- Holds a plug-in power module in its bay and lets a thumb release it. x from the case's front face inward, y from centre, z from the latch's centre line (mm).
- Case wall: inner face y -35.95, outer -36.75. Slits at x 9.2–20.8, from 5.8 to 8.6 above and below centre. Two 2.5 rivets at x 49.5 and 57.5.
- Bay: a window whose front edge is at x 9.5. The catch stands 2 to 3 proud of the case, snaps in as the module slides home and blocks withdrawal.
- Front panel, x 0–1: its edge at y -30.15 stops the release stroke; the catch must then be inside the outer face.
- A plastic thumb piece is moulded on in front, within 32 of the panel. The thumb pushes toward the centre at about x -17 with 5 to 20 N, and needs room on the outer side.
- 100,000 a year.

One strip does the work of spring, catch and lever. The leaf is 12 x 0.8 mm and lies on the wall. At the stop it has moved 5.0 mm, which takes about 8 N at the thumb, 66 mm from the first rivet. Across that rivet's hole 9.4 mm of width is left, so the stress is about 560 MPa, or 650 MPa if the free leaf is set a degree outward to rest on the wall. Annealed stainless would stay bent, so it is 420, formed soft in a progressive die and then hardened.

Two ears are bent up from the leaf's edges and stand 2.5 mm proud. Their front faces are square, to hold. Behind a 3 mm flat they ramp down over 7 mm, so the bay pushes them in. At the stop the flat has moved about 2.9 mm and is clear of the bay's wall.

In front the strip turns inward by 6.6 mm to give the thumb room, then runs on as a 20 mm blade. Two 4 mm holes in the blade key the plastic.

The model, in FreeCAD:

```python
"""Latch spring."""

from math import cos, radians, sin, tan
import FreeCAD as App
import Part
from FreeCAD import Vector

WIDTH = 73.5
T = 0.8
SIDE = WIDTH / 2
WALL = SIDE - T / 2
RIVET_HOLE = 2.6
LATCH_W = 12
LATCH_R = 1.2
LATCH_END = 62
LATCH_RIVETS = (49.5, 57.5)
KNEE_X, KNEE_ANGLE, CRANK, BLADE_L, BLADE_ANGLE = -2.4, 70, 6.6, 20, 10.5
CATCH_X = 10
CATCH_L = 10
CATCH_FLAT = 3
CATCH_H = 2.5
RAMP_SINK = 0.3
KEY_D = 4
KEY_AT = (7, 15)
LATCH_Y = -WALL + T
ELBOW = (KNEE_X - CRANK / tan(radians(KNEE_ANGLE)), LATCH_Y + CRANK)
LATCH_LINE = [(LATCH_END, LATCH_Y), (KNEE_X, LATCH_Y), ELBOW,
              (ELBOW[0] - BLADE_L * cos(radians(BLADE_ANGLE)), ELBOW[1] - BLADE_L * sin(radians(BLADE_ANGLE)))]
# direction across the sheet and half the bend, at each point of the line
MITRES = [(90, 0), (90 - KNEE_ANGLE / 2, KNEE_ANGLE / 2),
          (90 + (BLADE_ANGLE - KNEE_ANGLE) / 2, (BLADE_ANGLE + KNEE_ANGLE) / 2), (90 + BLADE_ANGLE, 0)]
BLADE_DIR = Vector(-cos(radians(BLADE_ANGLE)), -sin(radians(BLADE_ANGLE)), 0)
BLADE_NORMAL = Vector(-sin(radians(BLADE_ANGLE)), cos(radians(BLADE_ANGLE)), 0)


def sheet_side(d):
    """The latch's middle line moved by d across the sheet, with sharp corners."""
    return [(x + d * cos(radians(a)) / cos(radians(half)), y + d * sin(radians(a)) / cos(radians(half)))
            for (x, y), (a, half) in zip(LATCH_LINE, MITRES)]


def prism(points, height):
    """Polygon extruded along Z, centred on the XY plane."""
    corners = [Vector(x, y, -height / 2) for x, y in points]
    return Part.Face(Part.makePolygon(corners + corners[:1])).extrude(Vector(0, 0, height))


def catch_block(top_y, width, r):
    """Block from the catch tip up to top_y, its two long upper edges rounded."""
    block = Part.makeBox(CATCH_L, top_y - tip, width, Vector(CATCH_X, tip, -width / 2))
    edges = [e for e in block.Edges
             if e.BoundBox.YMin > top_y - 0.01 and e.BoundBox.ZLength < 0.01]
    return block.makeFillet(r, edges)


# bent strip
top, bottom = sheet_side(T / 2), sheet_side(-T / 2)
latch = prism(top + bottom[::-1], LATCH_W)
for (x, y), r in ((top[1], LATCH_R), (bottom[1], LATCH_R + T), (bottom[2], LATCH_R), (top[2], LATCH_R + T)):
    corner = Vector(x, y, 0)
    edge = min(latch.Edges, key=lambda e: e.CenterOfMass.distanceToPoint(corner))
    latch = latch.makeFillet(r, [edge])

# catch ears
tip = -SIDE - CATCH_H
ears = catch_block(LATCH_Y + T / 2, LATCH_W + 2 * (LATCH_R + T), LATCH_R + T)
gap = catch_block(LATCH_Y - T / 2, LATCH_W + 2 * LATCH_R, LATCH_R)
latch = latch.fuse(ears.cut(gap)).removeSplitter()

# lead-in ramps
ramps = prism([(CATCH_X + CATCH_FLAT, tip), (CATCH_X + CATCH_L, tip), (CATCH_X + CATCH_L, RAMP_SINK - SIDE)],
              2 * LATCH_W)
latch = latch.cut(ramps)

# rivet holes
for x in LATCH_RIVETS:
    latch = latch.cut(Part.makeCylinder(RIVET_HOLE / 2, 2 * T, Vector(x, LATCH_Y - T, 0), Vector(0, 1, 0)))

# key holes in the blade
for x in KEY_AT:
    start = Vector(*ELBOW, 0) + BLADE_DIR * x - BLADE_NORMAL * T
    latch = latch.cut(Part.makeCylinder(KEY_D / 2, 2 * T, start, BLADE_NORMAL))

result = latch.removeSplitter()
Part.show(result)
```
